A sprung flap on the front wall of a pallet truck tells it that a pallet is fully on the forks. This part is the flap's hinged body.

Datum: the hinge axis, a 6 mm pin. The wall is flat and lies 12 mm behind it.
- Two fixed lugs carry the pin; their outer faces are 74 mm apart.
- A stainless face plate, 90 wide, screws on in front with four M4 screws at 24 mm each side, 8 and 135 mm below the hinge.
- A coil spring, 10 mm outside, stands on the wall 39 mm below the hinge and presses on the face plate.
- Travel: from 17.5° out to 2°, with a firm stop at each end.
- An inductive switch, 12 mm across, looks sideways from 41.5 mm off centre, 86 mm below the hinge and 1 mm ahead of it. It must see steel only when the flap is in.
- 200 a year.

The flap needs a flat front, two hinge cheeks, two stops and a switch target. A channel folded from 1.9 mm S235 gives all of them in one piece.

It is 79 mm wide, so each cheek runs 0.6 mm outside its lug, and the right one 2 mm from the switch. The cheeks' lower rear corners meet the wall at 2°, which is the inner stop. Above the hinge they carry on as short tails, cut to meet the wall at 17.5°, which is the outer stop. No separate stop is needed.

With the flap in, the right cheek covers the switch. With it out, the cheek's rear edge has moved clear in front of it.

A 13 mm hole, 44.5 mm below the hinge, lets the spring through to the face plate and keeps its end in place. The 6.2 mm hinge holes are drilled after folding, so that they line up.

The part in FreeCAD (millimetres):

```python
"""Flap carrier."""

import math
import FreeCAD as App
import Part
from FreeCAD import Vector

THIN = 1.9
BEND = 2
CLEAR = {3: 3.4, 4: 4.5, 5: 5.5, 6: 6.6, 8: 9, 10: 11, 12: 13.5}  # clearance holes
FLAP_PIVOT, FLAP_ANGLE, FLAP_PUSHED = (-12, 236), 17.5, 2
FLAP_FACE = -12
CARRIER_W = 79
FLAP_END = -165
FLAP_SCREWS = [(y, z) for y in (-24, 24) for z in (-8, -135)]


def block(inset, radius):
    """A block from the flap's face to x = 30, inset at the face and both sides, its two upright edges there rounded."""
    x, w = FLAP_FACE + inset, CARRIER_W - 2 * inset
    box = Part.makeBox(30 - x, w, 30 - FLAP_END, Vector(x, -w / 2, FLAP_END))
    edges = [e for e in box.Edges if e.BoundBox.ZLength > 1 and abs(e.CenterOfMass.x - x) < 0.01]
    return box.makeFillet(radius, edges)


def drill(d, y, z):
    """A cutter through the wall at the flap's face."""
    return Part.makeCylinder(d / 2, THIN + 2, Vector(FLAP_FACE - 1, y, z), Vector(1, 0, 0))


def reach(z, angle):
    return (-FLAP_PIVOT[0] - z * math.sin(math.radians(angle))) / math.cos(math.radians(angle))


def make_flap_carrier():
    """Its tails rest on the wall when the flap is out, its cheeks when a pallet has pushed it in."""
    channel = block(0, BEND + THIN).cut(block(THIN, BEND))

    # side outline, running 1 mm past the flap's face
    outline = [
        (FLAP_FACE - 1, 6),
        (FLAP_FACE - 1, FLAP_END),
        (reach(FLAP_END, FLAP_PUSHED), FLAP_END),
        (9, 0),
        (reach(14, FLAP_ANGLE), 14),
        (reach(24, FLAP_ANGLE), 24),
        (-4, 24),
        (-4, 6),
    ]
    points = [Vector(x, -CARRIER_W, z) for x, z in outline]
    side = Part.Face(Part.makePolygon(points + points[:1])).extrude(Vector(0, 2 * CARRIER_W, 0))
    corner = [e for e in side.Edges if e.CenterOfMass.distanceToPoint(Vector(-4, 0, 24)) < 0.01]
    side = side.makeFillet(2, corner)
    carrier = channel.common(side)

    holes = [Part.makeCylinder(6.2 / 2, 2 * CARRIER_W, Vector(0, -CARRIER_W, 0), Vector(0, 1, 0))]
    holes += [drill(CLEAR[4], y, z) for y, z in FLAP_SCREWS]
    holes.append(drill(13, 0, -44.5))  # the spring's seat
    return carrier.cut(holes).removeSplitter()


result = make_flap_carrier()
Part.show(result)
```
